A router's spindle motor sits behind a sheet-steel cover that wraps round its front and sides and is open at the top. Design the lid. x = 0 is the spindle's centre plane, y = 0 the front face of the slide that carries it.

- The cover is 173 mm wide outside and its front is at y = 156. It is 1.5 mm DC01 with 3 mm outside bend radii.
- The slide moves with the cover and stands higher than the lid; don't touch its face.
- A cooling fan, 120 mm square, draws air from above. Its axis is at x = 0, y = 67, its top 47 mm below the lid. It needs 30 litres a second.
- A conduit enters at (60, 51) through an M32 gland, whose nut is 41 mm across flats.
- Fingers must not reach the fan.
- Wood chips fall on it. 40 a year.

The lid has to close the cover, pass air and hold a gland. A flat plate does all three. I match the cover's 1.5 mm DC01, so the two weld well and share one powder coat. Laser cutting makes outline and openings in one go.

The plate is 173 mm wide and runs from y = 1 to 156. It ends flush with the cover's front and stays 1 mm off the slide. Its corners have the cover's 3 mm radius.

Air enters through 816 holes of 3 mm, in staggered rows with 4.5 mm between centres. Slots 8 mm wide would let any chip narrower than 8 mm fall straight into the fan. A mesh under them would stop it, but is one more piece to cut and weld. The powder coat narrows each hole to about 2.85 mm. Together they then open about 5,200 mm², so 30 l/s passes at 5.8 m/s. No finger fits a 3 mm hole, and the 1.5 mm of steel between holes, as much as the sheet is thick, keeps the plate firm.

The air holes are shifted 21 mm away from the gland. Its 32.5 mm hole then has 10 mm of solid plate beside it, and the nut's corners land on metal. Fine dust can still fall through to the fan, and so can any crumb or splinter narrower than 3 mm. Chips that settle on the holes must be brushed off to keep the air flowing.

The part in FreeCAD (millimetres):

```python
"""Spindle cap. The slide's front face, y = 0 in the brief, lies at y = 74 here; z = 0 is the lid's upper face."""

import FreeCAD as App
import Part
from FreeCAD import Vector

SHEET = 1.5
GUIDE_20_TOP = 30
PLATE_T = 20
RISER_T = 24
SLIDE_Y = GUIDE_20_TOP + RISER_T
SLIDE_W = 170
SPINDLE_Y = 141
GLAND_D = 32
SLIDE_GLAND = (60, 125)
SPINDLE_COVER_END = 230


def drill(x, y, d):
    """Cutter for a hole through the sheet, 1 mm over on both sides."""
    return Part.makeCylinder(d / 2, SHEET + 2, Vector(x, y, -SHEET - 1))


width = SLIDE_W + 2 * SHEET
front = SLIDE_Y + PLATE_T + 1
cap = Part.makeBox(width, SPINDLE_COVER_END - front, SHEET, Vector(-width / 2, front, -SHEET))
corners = [e for e in cap.Edges if e.BoundBox.ZLength > SHEET / 2]
cap = cap.makeFillet(2 * SHEET, corners)

holes = [drill(*SLIDE_GLAND, GLAND_D + 0.5)]
# air for the spindle's fan, in staggered holes that hold back chips
for x, y in ((-22.5, SPINDLE_Y + 8), (-20.25, SPINDLE_Y + 11.9)):
    for i in range(24):
        for j in range(17):
            holes.append(drill(x + (i - 23 / 2) * 4.5, y + (j - 16 / 2) * 7.8, 3))

result = cap.cut(holes)
Part.show(result)
```
